This removable piece of an aircraft's belly carries a 2 kg camera head, and one person must take it off and refit it without tools. Take the head's pan axis and the opening's level side edges as datum. The opening runs from 93 mm ahead to 99 mm behind; the pod is 204 mm wide, and its belly lies 64 mm below the edges. Behind the tray's skin the pod keeps a ledge, 1.2 mm under its surface, 8 mm wide at the ends and 15 mm along the sides, where the pins sit. The head is 150 mm across. Its four 15 mm buffers, with M4 studs, stand at ±66 mm in both directions, 27 mm down. A 13 mm plug mates upward, 83 mm left, 44 mm aft and 2 mm above the edges. On each side, two sprung 6 mm pins sit 8 mm below the edge, 80 mm ahead and 83 mm behind. Sprung out, each bolt ends 1.1 mm outside the pod's surface, with a 0.6 mm chamfer; pressed in 2.5 mm, it leaves a 3 mm neck, and a quarter turn parks it there. At 3 g the load is 59 N. It flies in rain and sun, 100 a year.

Curved skin, posts and latch features in one piece call for sintered PA12, painted outside. The skin is 1.2 mm thick and continues the pod's shape with a 0.4 mm seam.

A 158 mm hole leaves 4 mm round the head. It weakens the floor, so a collar with a 1.5 mm wall stiffens its edge. Four 15 mm posts take the buffers in M4 inserts, and a 2 mm rib ties each post to the flank. Another post holds the plug, with a slot for its cable.

Each pin sits in a 6.3 mm keyhole with a 3.6 mm slot up to the rim. Pressed in, its neck passes the slot; sprung out, its bolt can't. The hole's shoulders then carry 15 N on 2.4 × 1.2 mm, about 5 MPa. The rim keeps its full 1.2 mm, and a sprung pin would catch it, so refit with the pins parked; then turn each back until its head springs out 2.5 mm, and check all four before flight. A bevel inside the rim, to press sprung pins in as the tray rises, couldn't be relied on: it would start 0.55 mm outside the pod's surface and the bolt's chamfer starts at 0.5 mm, and 0.05 mm is less than a sintered rim strays. At the rear pins it would also thin the rim to about 0.4 mm.

The model, in build123d:

```python
"""Payload tray. The belly round the ball comes off with it, without tools: four push pins hold it, which one hand parks in turn, and the plug on its post mates as it goes in. The origin lies 86 mm ahead of the pan axis and 213 mm below the opening's side edges; x points left, y aft and z up."""

import math
from functools import cache
from build123d import *

PLUG_D = 13
PLUG_L = 12
PLUG_FLANGE = (15, 1.5)
PLUG_FLAT = 1
NOSE_Y = -362
POD_END_Y = 632
POD_ROWS = [  # y, half width, z0, z1, radius of the top corners and of the chines, half the flat floor, rise of the sloping flank
    (NOSE_Y, 42, 179, 263, 40, 39, 1, 2), (-343, 63, 170, 271, 37, 42, 8, 9), (-319, 85, 162, 279, 30, 42, 20, 18), (-292, 97, 156, 284, 22, 38, 30, 27),
    (-240, 101, 151, 284, 21, 32, 40, 34), (-150, 102, 149, 284, 21, 30, 43, 36), (0, 102, 149, 284, 21, 30, 45, 36), (200, 102, 149, 280, 20, 28, 46, 35),
    (320, 101, 151, 273, 20, 28, 46, 33), (400, 94, 155, 270, 26, 28, 45, 29), (480, 84, 162, 266, 32, 30, 40, 22), (550, 61, 177, 256, 32, 30, 20, 12),
    (602, 35, 196, 244, 21, 20, 6, 4), (POD_END_Y, 17, 204, 238, 15.5, 15, 0.7, 1.3)]
PANEL = 1.2
SEAM = 0.4
POD_JOINTS = (-7, 335)  # joints between the pod's sections; the tray starts at the front one
TRAY_Y, TRAY_Z, TRAY_PINS_Y, TRAY_PIN_Z = (POD_JOINTS[0], 185), 213, (6, 169), 205
TRAY_PIN_D = 6
PAYLOAD_PLUG_AT = (83, 130, 215)
TRAY_SLOT = (3.6, 0.6)  # the keyhole's slot and its lead-in
BALL_Y = 86
BALL_Z = 107
BALL_HOLE_D = 158
YOKE_TOP = 79
DRIVE_FLANGE_Z = (18, 21)
RECEIVER_T = 3
BUFFER_XY = 66
BUFFER_H = 15
PAN_Z = BALL_Z + YOKE_TOP
RECEIVER_Z = PAN_Z + DRIVE_FLANGE_Z[0] - RECEIVER_T
OUT = Rot(0, 90, 0)
IN = Rot(0, -90, 0)
AFT = Rot(-90, 0, 0)
PAYLOAD_PLUG = Pos(PAYLOAD_PLUG_AT)
HERE = Location()
SUB, CUT_TO = Mode.SUBTRACT, Mode.INTERSECT


def block(x0, x1, y0, y1, z0, z1, at=HERE):
    return at * Solid.make_box(abs(x1 - x0), abs(y1 - y0), abs(z1 - z0), Plane((min(x0, x1), min(y0, y1), min(z0, z1))))


def rod(at, d, z0, z1):
    return at * Solid.make_cylinder(d / 2, abs(z1 - z0), Plane((0, 0, min(z0, z1))))


def outline(points, r=0):
    face = Face(Wire.make_polygon(points))
    return face.fillet_2d(r, face.vertices()) if r else face


def ring_of(r, start=0, count=4):
    return [(r * math.cos(a), r * math.sin(a)) for a in (math.radians(start + 360 * k / count) for k in range(count))]


def spots(at, points, z=0):
    return [at * Pos(x, y, z) for x, y in points]


def insert_holes(seats, d=2.5, deep=6.5):
    return [rod(at, d + 1, -deep, 1) for at in seats]


def even(rows, count):
    """Rows at even steps, on curves that pass through the given ones and never overshoot them."""
    steps = [math.hypot(b[0] - a[0], max(abs(v - u) for u, v in zip(a[1:4], b[1:4]))) for a, b in zip(rows, rows[1:])]
    rates = [[(v - u) / h for u, v in zip(a, b)] for a, b, h in zip(rows, rows[1:], steps)]
    slopes = [rates[0], *([2 * p * q / (p + q) if p * q > 0 else 0 for p, q in zip(a, b)] for a, b in zip(rates, rates[1:])), rates[-1]]
    out = []
    for i in range(count):
        s, k = i * sum(steps) / (count - 1), 0
        while k < len(steps) - 1 and s > steps[k]:
            s, k = s - steps[k], k + 1
        t, h = s / steps[k], steps[k]
        out.append([(1 + 2 * t) * (1 - t) ** 2 * a + t * (1 - t) ** 2 * h * p + t * t * (3 - 2 * t) * b + t * t * (t - 1) * h * q for a, b, p, q in zip(rows[k], rows[k + 1], slopes[k], slopes[k + 1])])
    return out


def chined_section(y, half, z0, z1, r_top, r_low, floor, rise):
    """The pod's outline across y: a flat floor, sloping flanks, upright sides and a flat top, with round corners."""
    slope = math.degrees(math.atan2(rise, half - r_low - floor))
    corners = [(floor, z0 + r_low, r_low, -90, slope - 90), (half - r_low, z0 + r_low + rise, r_low, slope - 90, 0), (half - r_top, z1 - r_top, r_top, 0, 90)]
    corners += [(-x, z, r, 180 - b, 180 - a) for x, z, r, a, b in corners[::-1]]
    arcs = []
    for x, z, r, a, b in corners:
        start, end, handle = Pos(x, y, z) * Rot(0, -a, 0), Pos(x, y, z) * Rot(0, -b, 0), 4 / 3 * r * math.tan(math.radians(b - a) / 4)
        arcs.append(Edge.make_bezier(*[(at * Pos(r, 0, h)).position for at, h in ((start, 0), (start, handle), (end, -handle), (end, 0))]))
    return Wire([edge for arc, after in zip(arcs, arcs[1:] + arcs[:1]) for edge in (arc, Edge.make_line(arc @ 1, after @ 0))])


def flatted(at, d, z0, z1):
    """A cylinder with a flat toward +y."""
    return rod(at, d, z0, z1) - block(-d, d, d / 2 - PLUG_FLAT, d, z0 - 1, z1 + 1, at)


def plug_bore(at, back=PLUG_L + 4, ahead=PLUG_L + 4):
    """The flat clocks a plug or socket, and its flange stops in the counterbore."""
    return flatted(at, PLUG_D + 0.15, -back, ahead) + rod(at, PLUG_FLANGE[0] + 0.2, -PLUG_FLANGE[1], PLUG_FLANGE[1])


@cache
def pod(wall=0):
    """The pod's outer body, or with a wall the room inside it."""
    rows, wires = even(POD_ROWS, 26), []
    for k, (y, half, z0, z1, r_top, r_low, floor, rise) in enumerate(rows):
        a, b = rows[max(k - 1, 0)], rows[min(k + 1, len(rows) - 1)]
        inset = wall * math.hypot(1, 0.8 * (b[1] - a[1]) / (b[0] - a[0]))
        wires.append(chined_section(y, half - inset, z0 + inset, z1 - inset, r_top - inset, r_low - inset, floor, rise))
    return Solid.make_loft(wires)


def pod_seat(start, way):
    """Where a ray meets the pod: a frame on its surface with z outward, and the depth of a panel's recess there."""
    nearest = lambda body, axis: min(body.find_intersection_points(axis), key=lambda hit: (hit[0] - axis.position).length)
    point, normal = nearest(pod(), Axis(start, way))
    normal = normal if normal.dot(Vector(way)) < 0 else -normal
    floor = nearest(pod(PANEL), Axis(point, -normal))[0]
    return Location(Plane(point, Vector(0, 1, 0).cross(normal), normal)), (floor - point).length


@cache
def tray_pins():
    """On the pod's surface, with z level and outward."""
    return [Pos(pod_seat((200 * s, y, TRAY_PIN_Z), (-s, 0, 0))[0].position) * (OUT if s > 0 else IN) for s in (-1, 1) for y in TRAY_PINS_Y]


def tray_patch(grow=0):
    return block(-120, 120, TRAY_Y[0] - grow, TRAY_Y[1] + grow, 130, TRAY_Z + grow)


def panel_of(prism, outer=0):
    return (prism & pod(outer)) - pod(PANEL)


BUFFER_SEATS = spots(Pos(0, BALL_Y), ring_of(BUFFER_XY * math.sqrt(2), 45), RECEIVER_Z - BUFFER_H)


def keyhole(at):
    """A push pin's bolt fills the hole, and its neck passes the slot while the pin is parked. The rim keeps the skin's full thickness"""
    at = Location(Plane(at.position, Plane(at).z_dir.cross(Vector(0, 0, 1)), (0, 0, 1)))  # y outward, z up
    (gap, lead), rim = TRAY_SLOT, TRAY_Z - SEAM - TRAY_PIN_Z
    slot = [(gap / 2, 0), (gap / 2, rim - lead), (gap / 2 + 2 * lead, rim + lead)]
    return [rod(at * AFT, TRAY_PIN_D + 0.3, -4, 3), at * Solid.extrude(outline([(x, -4, z) for x, z in slot] + [(-x, -4, z) for x, z in slot[::-1]]), (0, 7, 0))]


ball = Pos(0, BALL_Y)
with BuildPart() as piece:
    add([rod(ball, BALL_HOLE_D + 3, 140, 181), *[rod(at, 15, -40, 0) for at in BUFFER_SEATS], rod(PAYLOAD_PLUG, PLUG_D + 5, -50, 0)])
    add([block(s * BUFFER_XY, s * 110, at.position.Y - 1, at.position.Y + 1, 140, at.position.Z) for at in BUFFER_SEATS for s in [math.copysign(1, at.position.X)]])
    add(pod(PANEL / 2), mode=CUT_TO)
    add(panel_of(tray_patch(-SEAM)))
    add([rod(ball, BALL_HOLE_D, 130, 230), *insert_holes(BUFFER_SEATS, 4, 12), *[cut for at in tray_pins() for cut in keyhole(at)]], mode=SUB)
    add([plug_bore(PAYLOAD_PLUG, 25, 1), block(-12, 0, -4, 4, -25, -9, PAYLOAD_PLUG)], mode=SUB)

result = piece.part
```
